- Job: closes the round opening of an oil tank through which a mist filter is changed each year, and takes the exhaust pipe.
- Datum: centre of the opening, on the gasket; z outward, mm.
- Tank: opening 65 across; four M5 threads, 13.5 deep, on a 67 square; flat gasket, 82 square.
- Pipe: G1 1/4 female thread on the axis.
- Filter: its leaf spring presses on the cover's inner face with 65 N. The two ends touch 28 either side of the axis and are 24 wide.
- Oily gas at about 80 °C, up to 0.6 bar over atmosphere in a fault.
- 1,500 a year; one tool must pay back within 3,000 pieces.

Pressure and spring together push with 0.06 × 3,318 + 65 = 264 N, or 66 N a screw, so strength is no worry. The pipe thread sets the shape.

A plate 17 thick carries a 56 mm boss that ends at 22, and the G1 1/4 thread runs through all 22 mm. Inside, the face between the thread and the 65 mm opening is a flat ring 11.5 wide, where both ends of the leaf spring land.

Aluminium A356 is cast in a gravity die, a tool that 3,000 covers can carry. A 36 mm core with 2° of draft leaves metal for the thread. Both sides are then turned and the four 5.5 mm screw holes drilled. Tumbling rounds the edges before painting.

CAD program (CadQuery, mm):

```python
"""Exhaust cover."""

import math

import cadquery as cq

PORT = (41.91, 2.309)
DIE_DRAFT = 2
DIE_STOCK = 1.5
EXHAUST_W = 82
EXHAUST_T = 17
EXHAUST_BOSS = 56
EXHAUST_TOP = 22
COVER_R = 7
EXHAUST_BOLTS = (67, 5.5)  # side of the square, diameter

# The drafted flange starts DIE_STOCK below the machined bottom face
inset = DIE_STOCK * math.tan(math.radians(DIE_DRAFT))
side = EXHAUST_W + 1 - 2 * inset
flange = cq.Sketch().rect(side, side).vertices().fillet(COVER_R - inset)

result = (
    cq.Workplane("XY")
    .placeSketch(flange)
    .extrude(EXHAUST_T, taper=DIE_DRAFT)
    .faces(">Z")
    .workplane()
    .circle(EXHAUST_BOSS / 2)
    .extrude(EXHAUST_TOP - EXHAUST_T)
    .faces(">Z")
    .workplane()
    .hole(PORT[0])  # G1 1/4 exhaust
    .faces(">Z")
    .workplane(offset=EXHAUST_T - EXHAUST_TOP)
    .rect(EXHAUST_BOLTS[0], EXHAUST_BOLTS[0], forConstruction=True)
    .vertices()
    .hole(EXHAUST_BOLTS[1])
)
```
